We need the right-hand wall that holds a probe station's steel platen over its base. Distances run forward from the platen's rear edge, heights up from the base, in mm.

- Base: two M6 screws come up at 16 and 50 and reach 11.5 in. 4 mm dowels at 6 and 39 stand 7 proud.
- Platen: underside at 115, front edge at 279. It has blind M5 threads, 6 deep, at 27, 137 and 227, and its top stays unbroken. It is joined to this part on the bench, before the base.
- All these holes lie in one line, 11 inside the outer edges of base and platen.
- Load: about 60 N, at worst on the platen's front edge.
- Hands reach in from the side, under the platen, to knobs at 177, which stand 32 to 58 high. Valve toggles 23 high stand below the platen from 192 to 254.
- Sixty a year, for use in a laboratory.

The wall must carry a long platen from a short foot and still let hands in beneath. So the foot is 62 mm long, and from its front the lower edge climbs in one straight diagonal to a nose 2 mm high. The depth follows the bending: 60 N × 217 mm = 13 N·m at the foot's front edge, where the wall is 115 mm deep, and little at the nose. At the knobs 62 mm stay open above the base. Hands pass slope and nose, whose edges would be sharp as milled, so these and the upright rear edges are broken by 0.5 mm before the part is anodised.

It is milled from 6061-T6 plate and anodised black. The 20 mm thickness, centred on the screw line, ends 1 mm inside the platen's edge. If the rear M6 screw alone held the foot down, it would take 13 000/46 = 283 N.

The platen's screws go up from below, with their heads 11 mm under it. The front two sit in 10 mm bores that open in the slope. A countersink can't follow their slanted rims, so these are deburred by hand before anodising. The rear one would need a bore 104 mm deep through the foot, so a side pocket 22 x 50 mm takes screw and key instead.

The part in build123d (millimetres):

```python
"""Right support.

x runs outward from the screw line, and forward is -y. The platen's rear edge is at y = 112, the base's top at z = 46.
"""

from functools import cache
from build123d import *

Z = Vector(0, 0, 1)
CUT = Mode.SUBTRACT


def both(size, middle=0):
    return middle - size / 2, middle + size / 2


RUN = 0.03  # added to a dowel's diameter, so that its hole slides on
PITCH = {2: 0.4, 2.5: 0.45, 3: 0.5, 4: 0.7, 5: 0.8, 6: 1, 10: 1.5}  # ISO 261
CLEAR = {2: 2.4, 2.5: 2.9, 3: 3.4, 4: 4.5, 5: 5.5, 6: 6.6, 10: 11}  # ISO 273
COUNTERBORE = {2: 4.2, 2.5: 5, 3: 6, 4: 8, 5: 10, 6: 11, 10: 18}
SUNK = {2: 2.2, 2.5: 2.7, 3: 3.2, 4: 4.3, 6: 6.5}  # a counterbore that just hides the head
BASE_TOP = 46
PLATEN_REAR = 112
PLATEN_TOP, PLATEN_T = 170, 9
PLATEN_UNDER = PLATEN_TOP - PLATEN_T
PLATEN_SCREWS_Y = (-115, -25, 85)
PLATEN_SEAT = 150
SUPPORT_T = 20
SUPPORT_TOE, SUPPORT_NOSE, SUPPORT_NOSE_H = 50, -160, 2
SUPPORT_BREAK = 0.5  # on the open edges, where hands pass; the bores' rims in the slope are deburred by hand
SUPPORT_SCREWS_Y, SUPPORT_THREAD_L = (62, 96), 14
SUPPORT_DOWELS_Y, SUPPORT_DOWEL, DOWEL_DEPTH = (73, 106), (4, 16), 9
KEY_POCKET = (22, 50, 16)  # width, height, depth


def seat(at, out=Z):
    """A place whose z points along out."""
    return Location(Plane(origin=at, z_dir=out))


def outline(*corners):
    """A polygon through corners (u, v) or (u, v, radius)."""
    area = sum(a[0] * b[1] - b[0] * a[1] for a, b in zip(corners, corners[1:] + corners[:1]))
    with BuildSketch() as sketch:
        Polygon(*[c[:2] for c in corners[:: 1 if area > 0 else -1]], align=None)
        for u, v, radius in (c for c in corners if len(c) == 3 and c[2]):
            fillet(sketch.vertices().sort_by_distance((u, v, 0))[0], radius)
    return sketch.sketch


def oblong(us, vs, radius=0):
    return outline((us[0], vs[0], radius), (us[1], vs[0], radius), (us[1], vs[1], radius), (us[0], vs[1], radius))


def prism(axis, span, sketch, mode=Mode.ADD):
    """Extrudes a sketch along an axis; it is drawn in y, z for "x", in x, z for "y" and in x, y for "z"."""
    low, high = sorted(span)
    plane = {"x": Plane.YZ.offset(low), "y": Plane.XZ.offset(-high), "z": Plane.XY.offset(low)}[axis]
    extrude(plane * sketch, amount=high - low, dir=plane.z_dir, mode=mode)


def drill(places, along, d, depth):
    with Locations(*[seat(at, along) for at in places]):
        Cylinder(d / 2, depth, align=(Align.CENTER, Align.CENTER, Align.MIN), mode=CUT)


def tap(places, along, d, depth):
    """Blind threads, drilled two pitches deeper."""
    drill(places, along, d, depth)
    drill(places, along, d - PITCH[d], depth + 2 * PITCH[d])


def counterbore(places, along, d, depth, sunk=None):
    drill(places, along, CLEAR[d], depth)
    drill(places, along, COUNTERBORE[d], sunk or SUNK[d])


@cache
def make_right_support():
    (*sloped, rear), (width, height, depth) = PLATEN_SCREWS_Y, KEY_POCKET
    with BuildPart() as support:
        prism(
            "x", both(SUPPORT_T),
            outline(
                (SUPPORT_TOE, BASE_TOP), (PLATEN_REAR, BASE_TOP), (PLATEN_REAR, PLATEN_UNDER), (SUPPORT_NOSE, PLATEN_UNDER),
                (SUPPORT_NOSE, PLATEN_UNDER - SUPPORT_NOSE_H)
            )
        )
        chamfer([edge for group in support.edges().group_by(Axis.Z)[1:-1] for edge in group], SUPPORT_BREAK)  # all but those on base and platen
        tap([(0, y, BASE_TOP) for y in SUPPORT_SCREWS_Y], Z, 6, SUPPORT_THREAD_L)
        drill([(0, y, BASE_TOP) for y in SUPPORT_DOWELS_Y], Z, SUPPORT_DOWEL[0] + RUN, DOWEL_DEPTH)
        counterbore([(0, y, BASE_TOP) for y in sloped], Z, 5, PLATEN_UNDER - BASE_TOP, PLATEN_SEAT - BASE_TOP)
        prism("x", (-SUPPORT_T / 2, depth - SUPPORT_T / 2), oblong(both(width, rear), (PLATEN_SEAT - height, PLATEN_SEAT), 5.5), CUT)  # room for screw and key
        drill([(0, rear, PLATEN_UNDER)], -Z, CLEAR[5], PLATEN_UNDER - PLATEN_SEAT)
    return support.part


result = make_right_support()
```
